Two shells form a robot's right upper arm and carry its load; this is the outer one.

Datum: shoulder roll axis (fore and aft) at the arm's centre plane.

- Front: a servo horn, face 38 mm ahead, eight M3 threads on a 28 mm circle.
- Rear: a bearing cap, 29 mm spigot, 45 mm flange seated 44 mm behind, four screws on a 37 mm circle.
- Between them turns a shoulder ball of radius 47, cut flat 37 mm ahead and behind, with an apron below it, 72 mm wide, to radius 68.5.
- Elbow link: a plate reaching 9.5 mm outward from the centre plane, screw holes 17 mm fore and aft, 78 and 124 mm down. Its servo reaches 41 mm outward at the elbow, 172 mm down.
- Leads: the elbow servo's, 3.8 mm thick, comes in from behind, 12 mm outward and 70 mm down, through a strain relief for a hole of 8 × 7.3 mm in a wall of at most 1.6 mm. The wrist's lead runs on from that servo. Their plugs are 10.5 mm over the corners.
- The inner shell slides up from below, past the rear bearing's pin, and is screwed on.
- Load: 25 N at the fingertips, 480 mm down.
- Painted; 50 a year.

The shell is also the structure, so I print it in PA12, where ribs and bosses cost nothing extra. The wall is 2 mm, thinned to 1.6 mm for the strain relief; the outside reaches 48 mm from the centre plane. At the elbow axis it reaches 45 mm, which leaves the servo 2 mm inside the wall, and at the servo's lower end, 184 mm down, 44 mm, which leaves 1 mm.

At the top it forms its share of two ears. The front one keeps 6.5 mm under the screw heads on the horn, the rear one takes the bearing cap. The hollow between them clears the ball by 1.5 mm and its flats by 1 mm. Above the roll axis the rear ear reaches 7.4 mm past the centre plane and the inner shell begins at 8 mm, so that it can slide up past the pin.

The elbow link is screwed to four 8 mm posts. The fingertip load gives 25 × 0.379 = 9.5 N m there; over 46 mm and two posts that is 103 N each, and with a quarter of the load itself 109 N, or 2.4 MPa. Ribs 2.5 mm thick box the posts in against sideways load; ways 12 mm wide let the leads' plugs through them. The rim stands back 0.6 mm, so the screw bosses seat first. The rear ear's step is cut back by the same 0.6 mm: at the full 8 mm it would meet the inner shell with no gap and could touch before them.

The part in FreeCAD (millimetres):

```python
"""Right upper arm outer."""

import math

import FreeCAD as App
import Part
from FreeCAD import Vector

UPPER_ARM = 172
ARM_WALL = 2
LINK_T = 9.53
CLEAR = {2.5: 2.9, 3: 3.4, 4: 4.5, 5: 5.5, 6: 6.6, 8: 9}
PILOT, WELL_D, BOSS_D = 2.3, 7, 11  # for thread-forming screws of 2.9
FAR = 600
BUSH_HOLE = 12  # a lead's plug, 10.5 over its corners, passes it
SHADOW_GAP = 0.6
CAP_R = 47
EAR_R, EAR_IN, SOCKET_GAP, SLEEVE_TOP = 34, 38, 1.5, -20
EAR_SLOPE, EAR_FACE, EAR_ROUND = 29, 45.3, 6
LAP_R = 45
UPPER_ROWS = [(-220, -30, 24, -36, 36, 2.6), (-208, -30, 38, -40, 40, 3), (-188, -30, 44, -42, 42, 3.2), (-150, -30, 46, -44, 44, 3.3), (-128, -33, 47, -46, 46, 3.3),
              (-112, -44, 48, -47, 47, 3.4), (-90, -47, 48, -48, 48, 3.4), (-30, -46, 47, -47, 47, 3.8), (0, -45, 46, -46, 46, 4), (40, -45, 45, -44, 44, 4)]
UPPER_WELLS = [(y, z) for y in (-34, 34) for z in (-80, -106)]
LOOP_X = 12
LOOP_Z = -70
LOOP_SEAT = 47.5
IDLER_CAP, IDLER_CAP_CIRCLE, IDLER_CAP_SEAT = (45, 29, 2), 37, 44  # flange, spigot and flange's thickness
CROSSING_R, EAR_STEP = 32, 8  # where the wrist's lead crosses the lap; step in the rear ear's split
SMALL_SERVO = (28, 46, 29)
BIG_CIRCLE = 28
LINK_SCREWS = [(y, z) for y in (-17, 17) for z in (48, 94)]
LINK_RIB, RIB_WINDOW, WRIST_LEAD_Z = 2.5, (BUSH_HOLE, 20), -112
RING_T = 2.28
RING_NIP = 0.12
RACE_TOP = LINK_T + RING_NIP
SERVO_FACE = RACE_TOP + RING_T
ELBOW_SOCKET_X = SERVO_FACE + SMALL_SERVO[2] / 2
RELIEF_HOLE = 8  # panel hole, diameter
RELIEF_FLATS = 7.3  # panel hole, across its two flats
RELIEF_PANEL = 1.6  # thickest panel; the thinnest is 0.8
RELIEF_CORD_W = 3.8  # cord width
CENTRE = ((0, 0),)
XY = App.Placement()
XZ = App.Placement(Vector(0, 0, 0), App.Rotation(Vector(1, 0, 0), 90))  # normal -y
YZ = App.Placement(Vector(0, 0, 0), App.Rotation(Vector(1, 1, 1), 120))  # normal +x


def ring_of(diameter, count, start=0):
    return [(diameter / 2 * math.cos(a), diameter / 2 * math.sin(a)) for a in (math.radians(start + 360 * k / count) for k in range(count))]


def boss(d, low, high, at=CENTRE, on=XY):
    """Cylinders at points of a plane, from low to high along its normal."""
    return [Part.makeCylinder(d / 2, high - low, Vector(x, y, low)).transformed(on.toMatrix()) for x, y in at]


def block(x=(-FAR, FAR), y=(-FAR, FAR), z=(-FAR, FAR)):
    return Part.makeBox(x[1] - x[0], y[1] - y[0], z[1] - z[0], Vector(x[0], y[0], z[0]))


def even(rows, count):
    """Rows at even steps, on curves that pass through the given ones and never overshoot them."""
    steps = [math.hypot(b[0] - a[0], max(abs(v - u) for u, v in zip(a[1:5], b[1:5]))) for a, b in zip(rows, rows[1:])]
    rates = [[(v - u) / h for u, v in zip(a, b)] for a, b, h in zip(rows, rows[1:], steps)]
    slopes = [rates[0], *([2 * p * q / (p + q) if p * q > 0 else 0 for p, q in zip(a, b)] for a, b in zip(rates, rates[1:])), rates[-1]]
    out = []
    for i in range(count):
        s, k = i * sum(steps) / (count - 1), 0
        while k < len(steps) - 1 and s > steps[k]:
            s, k = s - steps[k], k + 1
        t, h = s / steps[k], steps[k]
        out.append([(1 + 2 * t) * (1 - t) ** 2 * a + t * (1 - t) ** 2 * h * p + t * t * (3 - 2 * t) * b + t * t * (t - 1) * h * q
                    for a, b, p, q in zip(rows[k], rows[k + 1], slopes[k], slopes[k + 1])])
    return out


def sculpted(rows, wall=0.0, count=16, around=28):
    """A smooth upright loft through rows; fullness 2 is an ellipse, 4 nearly square. With wall: the room inside it."""
    rings = []
    for z, x0, x1, y0, y1, n in even(rows, count):
        spokes = [(c, s, (abs(c) ** n + abs(s) ** n) ** (-1 / n)) for c, s in ring_of(2, around, 90 + 720 / around)]
        rings.append([Vector((x1 if c > 0 else -x0) * c * r, (y1 if s > 0 else -y0) * s * r, z) for c, s, r in spokes])
    sections = []
    for i, ring in enumerate(rings):
        below, above = rings[max(i - 1, 0)], rings[min(i + 1, count - 1)]
        points = [p - (ring[(k + 1) % around] - ring[k - 1]).cross(above[k] - below[k]).normalize() * wall for k, p in enumerate(ring)]
        if i in (0, count - 1):
            level = sum(p.z for p in points) / around
            points = [Vector(p.x, p.y, level) for p in points]
        curve = Part.BSplineCurve()
        curve.interpolate(Points=points, PeriodicFlag=True, Parameters=[float(k) for k in range(around + 1)])
        sections.append(Part.Wire([curve.toShape()]))
    return Part.makeLoft(sections, True, False, False, 8)


BIG_HORN_HOLES = ring_of(BIG_CIRCLE, 8, 22.5)
IDLER_CAP_HOLES = ring_of(IDLER_CAP_CIRCLE, 4, 45)
LINK_POSTS = [(y, z - UPPER_ARM) for y, z in LINK_SCREWS]


def upper_skin(wall=0.0):
    """The upper arm's body, which ends in a half round about the elbow's axis."""
    waste = block((-100, 100), (-100, 100), (-UPPER_ARM - 100, -UPPER_ARM))
    waste = waste.cut(boss(2 * (LAP_R - wall), -FAR, FAR, [(0, -UPPER_ARM)], YZ))
    return sculpted(UPPER_ROWS, wall, 26).cut(waste)


def ear_prism(inset, depth):
    """The ears' front outline, drawn in by inset and extruded to depth on both sides."""
    r, side, bottom = EAR_R - inset, 70 - inset, -300 + inset
    slope = math.radians(EAR_SLOPE)
    middle = (math.pi + slope) / 2
    start = Vector(-r, -depth, 0)
    end = Vector(r * math.cos(slope), -depth, r * math.sin(slope))
    foot = (r - side * math.cos(slope)) / math.sin(slope)
    arc = Part.Arc(start, Vector(r * math.cos(middle), -depth, r * math.sin(middle)), end).toShape()
    sides = Part.makePolygon([end, Vector(side, -depth, foot), Vector(side, -depth, bottom), Vector(-r, -depth, bottom), start])
    return Part.Face(Part.Wire([arc] + sides.Edges)).extrude(Vector(0, 2 * depth, 0))


def ears_outline():
    """The upper arm's ears, seen from the front, with their rounded rim."""
    ears = ear_prism(0, EAR_FACE)
    rim = [e for e in ears.Edges if abs(abs(e.CenterOfMass.y) - EAR_FACE) < 0.01]
    return ears.makeFillet(EAR_ROUND, rim).fuse(ear_prism(EAR_ROUND + 1, 80))


def link_ribs():
    """Two bulkheads and two webs, which box the link's four posts in and tie them to the walls"""
    (front, low), (rear, high) = LINK_POSTS[0], LINK_POSTS[-1]
    span, half = (LINK_T + 1, FAR), LINK_RIB / 2
    bulkheads = [block(span, z=(z - half, z + half)) for z in (low, high)]
    webs = [block(span, (y - half, y + half), (low, high)) for y in (front, rear)]
    ribs = bulkheads[0].multiFuse([bulkheads[1], *webs]).removeSplitter()
    # ways for the elbow's and the wrist's lead
    width, length = RIB_WINDOW
    window = block((ELBOW_SOCKET_X - width / 2, ELBOW_SOCKET_X + width / 2), (-length / 2, length / 2), (-FAR, 0))
    window = window.makeFillet(5, [e for e in window.Edges if e.BoundBox.ZLength > 1])
    ribs = ribs.cut(window)
    ribs = ribs.cut(boss(BUSH_HOLE, -FAR, low + half, [(ELBOW_SOCKET_X, CROSSING_R)]))
    return ribs.cut(boss(BUSH_HOLE, -FAR, 0, [(ELBOW_SOCKET_X, WRIST_LEAD_Z)], XZ))


def upper_shell():
    room = upper_skin(ARM_WALL)
    room = room.cut(block(z=(SLEEVE_TOP - ARM_WALL, FAR)))
    room = room.cut(boss(BOSS_D, -FAR, FAR, UPPER_WELLS, YZ))
    room = room.cut(boss(8, LINK_T, FAR, LINK_POSTS, YZ))
    room = room.cut(link_ribs())

    ball = Part.makeSphere(CAP_R + SOCKET_GAP, Vector(0, 0, 0), Vector(1, 0, 0))
    socket = ball.fuse(block(z=(SLEEVE_TOP, 80))).common(block(y=(-EAR_IN, EAR_IN)))

    arm = upper_skin().cut(room).common(ears_outline()).cut(socket)
    arm = arm.cut(boss(CLEAR[3], 0, FAR, BIG_HORN_HOLES, XZ))
    arm = arm.cut(boss(WELL_D, EAR_IN + 6.5, FAR, BIG_HORN_HOLES, XZ))
    arm = arm.cut(boss(IDLER_CAP[1] + 0.6, -FAR, 0, on=XZ))  # the idler cap finds its place on the pin before it is screwed tight
    arm = arm.cut(boss(IDLER_CAP[0] + 0.6, -FAR, -IDLER_CAP_SEAT, on=XZ))
    arm = arm.cut(boss(PILOT, -FAR, 0, IDLER_CAP_HOLES, XZ))

    # for the strain relief
    relief = App.Placement(Vector(LOOP_X, LOOP_SEAT, LOOP_Z), App.Rotation(Vector(1, 0, 0), -90))
    arm = arm.cut(boss(13, 0, 5, on=relief))
    arm = arm.cut(boss(13, -5, -RELIEF_PANEL, on=relief))
    flats, slot = RELIEF_FLATS / 2, (RELIEF_CORD_W + 0.2) / 2
    opening = Part.makeCylinder(RELIEF_HOLE / 2, 10, Vector(0, 0, -5))
    opening = opening.common(block((-flats, flats), z=(-10, 10)))
    opening = opening.fuse(block((-LOOP_X, 0), (-slot, slot), (-5, 5))).removeSplitter()  # the lead is laid in from the split
    arm = arm.cut(opening.transformed(relief.toMatrix()))

    arm = arm.cut(boss(PILOT, -3, 12, UPPER_WELLS, YZ))
    return arm.cut(boss(PILOT, LINK_T, LINK_T + 12, LINK_POSTS, YZ))


def inner_side():
    """The inner half's share of the upper arm; the step lets it slide up past the idler pin."""
    # the rim stands back, so that its seam shows and its bosses seat first
    side = block(x=(-FAR, SHADOW_GAP))
    side = side.cut(boss(BOSS_D - 1, 0, FAR, UPPER_WELLS, YZ))
    # the rear ear's step stands back as far as the rim
    return side.cut(block((SHADOW_GAP - EAR_STEP, FAR), (0, 2 * FAR), (0, 2 * FAR)))


def make_left_upper_arm_outer():
    return upper_shell().cut(inner_side()).removeSplitter()


result = make_left_upper_arm_outer().mirror(Vector(0, 0, 0), Vector(1, 0, 0))
Part.show(result)
```
